- Hangs on a 5 mm rope and relieves the middle of a long moving bar on a foam cutter.
- It must pull with 165 N, within 5 per cent.
- The rope hangs 110 mm outside the face of the machine's top beam. The weight must stay at least 40 mm clear of that face and should reach no more than 75 mm into the aisle beyond the rope.
- Travel is 1,490 mm, at 19 mm/s. Between the floor and a rope guide at 2,300 mm there is room for this stroke and the weight.
- It is attached by an M10 lifting eye with a thread 17 mm long, on the rope's line.
- People walk past; dry hall.
- 60 a year.

165 N needs 16.8 kg, so the only real question is which solid to cut. Steel square bar, 100 x 100 mm, weighs 78.5 kg/m. A piece 215 mm long comes to 16.9 kg, and once chamfered and drilled to 16.8 kg and 165 N. A saw cut 2 mm out changes that by 1 per cent, well inside the tolerance, so nothing has to be weighed or trimmed.

Hanging square, the 100 mm width leaves 60 mm to the beam's face and reaches 50 mm into the aisle. But a block on one rope can turn, and sharp corners would then swing out 70.7 mm. That is inside the 75 mm allowed on the aisle side, but would leave 39.3 mm to the beam's face, 0.7 mm too little. Sharp edges could also cut someone, on a moving block that people walk past.

So the block has a 3 mm chamfer on all its outer edges. The corners swing out 68.6 mm and leave 41.4 mm to the beam's face. The chamfers take off only 0.06 kg, so the length stays. A thinner bar would clear the beam by more, but would have to be longer for the same mass, and with the chamfers it isn't needed.

One tapped M10 hole sits in the centre of the top face, so the block hangs straight. It is 25 mm deep for the eye's 17 mm thread, which lets the eye's collar seat fully before the thread runs out. S235 takes the thread directly. The block is painted.

The model, in CadQuery:

```python
"""Counterweight."""

import cadquery as cq

WEIGHT = (100, 100, 215)
EYE_THREAD = 17

result = (
    cq.Workplane("XY")
    .box(*WEIGHT, centered=(True, True, False))
    .translate((0, 0, -WEIGHT[2]))
    .edges()
    .chamfer(3)  # so that the corners clear the beam when the block turns, and cut nobody
    .cut(cq.Workplane("XY").circle(10 / 2).extrude(-(EYE_THREAD + 8)))
)
```
